The top of a robot's plastic body is a shallow tray on which people set crates and tools of up to 20 kg. The plastic is only 2.2 mm thick and needs a hard surface over it.

Sizes from the robot's middle:
- The tray is 380 mm wide and reaches 264 forward and 288 back. Its ends bow outward to a radius of 1,000, its corners are 10, and its floor meets its sides in a 3 mm radius.
- A hatch's curb, 231 x 327 with 11.5 mm corners, stands in the middle. Sealant closes the joint round it.
- Rain leaves through a notch in the plastic, 56 wide, that starts 282 back. It should drip clear of the notch's edge.
- An antenna cover is screwed on from below through this part: 3.5 mm screws at 273 back, 26 each side.
- The antenna's lead rises at 269 back, through a 10 mm hole in the plastic, and may touch nothing but the plastic.
- 25 a year, outdoors.

Scraping crates call for metal, and the tray's floor is flat. So this is a flat blank of 1.2 mm 5052, laser-cut, powder-coated and bonded to the plastic over its whole area. The bond needs no holes that could leak, and lets the thin sheet and the plastic stiffen each other. The adhesive is an elastic one, a silane-modified polymer, which gives as the plastic grows. The plastic is ASA, which grows about 0.07 mm per metre and kelvin more than aluminium: 1.5 mm over the sheet's 546 mm when the sun warms both by 40 K. A stiff epoxy would peel at the edges.

The outline stays 3 mm inside the tray all round: 374 wide, 261 forward and 285 back, with 7 mm corners and the same bowed ends. It so lies flat and doesn't ride up on the radius at the tray's edge.

At the back, those 285 mm carry the sheet 3 mm past the start of the notch, as a drip edge.

The hatch opening is 231.6 x 327.6, which leaves 0.3 mm round the curb for sealant. The cover's screws pass 4 mm holes. The lead's hole is 13 mm against the plastic's 10, so the lead can only touch plastic.

CAD program (FreeCAD, mm):

```python
"""Deck. It is bonded to the plastic with an elastic adhesive, as the two grow unequally in the sun."""

import math
import FreeCAD as App
import Part
from FreeCAD import Vector

SHEET = 1.2
BOW = 1000
TRAY = (190, 264, 288, 10)
TRAY_R = 3
HATCH = (228, 324)
CURB_RIM = 1.5
CURB_JOINT = 0.3
PLINTH_SCREWS, ANTENNA_AT, ANTENNA_HOLE = [(-26, 273), (26, 273)], (0, 269), 10  # the antenna cover's screws, and the plastic's hole for the lead, which passes its SMA plug


def hole(origin, out, d, depth):
    """A cutter that goes into the metal from a face, out pointing out of it."""
    return Part.makeCylinder(d / 2, depth, Vector(*origin), -Vector(*out))


def round_corners(plate, corner):
    """Round the upright edges of a plate."""
    upright = [e for e in plate.Edges if e.BoundBox.ZLength > SHEET / 2]
    return plate.makeFillet(corner, upright)


def plan(half, front, rear, corner):
    """Straight sides, bowed ends, round corners."""
    sag = BOW - math.sqrt(BOW**2 - half**2)
    front_left = Vector(-half, sag - front, 0)
    front_right = Vector(half, sag - front, 0)
    rear_right = Vector(half, rear - sag, 0)
    rear_left = Vector(-half, rear - sag, 0)
    outline = Part.Wire([
        Part.Arc(front_left, Vector(0, -front, 0), front_right).toShape(),
        Part.LineSegment(front_right, rear_right).toShape(),
        Part.Arc(rear_right, Vector(0, rear, 0), rear_left).toShape(),
        Part.LineSegment(rear_left, front_left).toShape(),
    ])
    return round_corners(Part.Face(outline).extrude(Vector(0, 0, SHEET)), corner)


def hatch_outline(outward=0.0):
    width, length = (size + 2 * outward for size in HATCH)
    plate = Part.makeBox(width, length, SHEET, Vector(-width / 2, -length / 2, 0))
    return round_corners(plate, 10 + outward)


deck = plan(*(size - TRAY_R for size in TRAY))
deck = deck.cut(hatch_outline(CURB_RIM + CURB_JOINT))
for points, d in ((PLINTH_SCREWS, 4), ([ANTENNA_AT], ANTENNA_HOLE + 3)):  # the lead touches only the shell's smaller hole
    for x, y in points:
        deck = deck.cut(hole((x, y, SHEET), (0, 0, 1), d, SHEET))

result = deck
Part.show(result)
```
